- Two of these side by side carry the saddle of a standing aid behind its bolted flange.
- Datum: the flange's rear face, at the height of the saddle pan's underside.
- The flange runs from 12 to 90 mm above the datum. Its 8 mm screw holes are centred 23 and 79 mm up, and must stay clear.
- The pan is a thin steel plate from 132 to 392 mm behind the flange, lying on the ribs at height 0. Foam surrounds it; the foam's nose begins 118 mm behind the flange.
- A 120 kg user puts 1,180 N on the pair, 274 mm behind the flange, when the saddle is level. That is the worst pose.
- Yearly need: 600. Indoors, wiped with disinfectant.

The load hangs well behind the flange, and the pan lies lower than the flange's middle. So the rib is a gooseneck: straight back from the flange, down in front of the foam's nose, then along under the pan to 380 mm.

It is laser-cut from 8 mm S355. A bent bar would need forming to reach this shape; a flat profile gets it in one cut, with its depth where the bending is.

At the flange the rib is 36 mm high, which fits between the screw holes with 5 mm below and 7 above. There 1,180 N × 274 mm = 323 N m gives about 94 MPa in the pair. Where the pan begins the depth is about 26 mm, and the stress is much the same. From there it tapers to 10 mm at the rear end.

The inside corners of the neck have a radius of 15 mm, to keep stress from gathering there.

The part in FreeCAD (millimetres):

```python
"""Saddle rib."""

import math

import FreeCAD as App
import Part
from FreeCAD import Vector

BRIDGE_Y = 550
BRIDGE_T = 10
RIB_T = 8
PAN_Z = 438
RIB_Y = BRIDGE_Y + 2 * BRIDGE_T
RIB = [(RIB_Y, 470), (622, 472, 15), (642, 424, 40), (700, 411, 60), (800, 418, 100), (950, 428, 4), (950, PAN_Z), (686, PAN_Z, 15), (660, 504, 35), (RIB_Y, 506)]


def outline(corners, about=(0, 0)):
    """A face through the corners, measured from about; a third figure rounds that corner."""
    points = [Vector(c[0] - about[0], c[1] - about[1], 0) for c in corners]
    ends = []  # where the outline enters and leaves each corner
    arcs = []
    for i, (point, corner) in enumerate(zip(points, corners)):
        if len(corner) > 2:
            radius = corner[2]
            back = (points[i - 1] - point).normalize()
            ahead = (points[(i + 1) % len(points)] - point).normalize()
            half = back.getAngle(ahead) / 2
            setback = radius / math.tan(half)
            start = point + back * setback
            end = point + ahead * setback
            middle = point + (back + ahead).normalize() * (radius / math.sin(half) - radius)
            ends.append((start, end))
            arcs.append(Part.Arc(start, middle, end).toShape())
        else:
            ends.append((point, point))
            arcs.append(None)

    edges = []
    for i, arc in enumerate(arcs):
        if arc:
            edges.append(arc)
        edges.append(Part.LineSegment(ends[i][1], ends[(i + 1) % len(ends)][0]).toShape())
    return Part.Face(Part.Wire(edges))


def plate(face, thickness):
    """A flat piece."""
    return face.extrude(Vector(0, 0, thickness))


result = plate(outline(RIB, (RIB_Y, PAN_Z)), RIB_T)
Part.show(result)
```
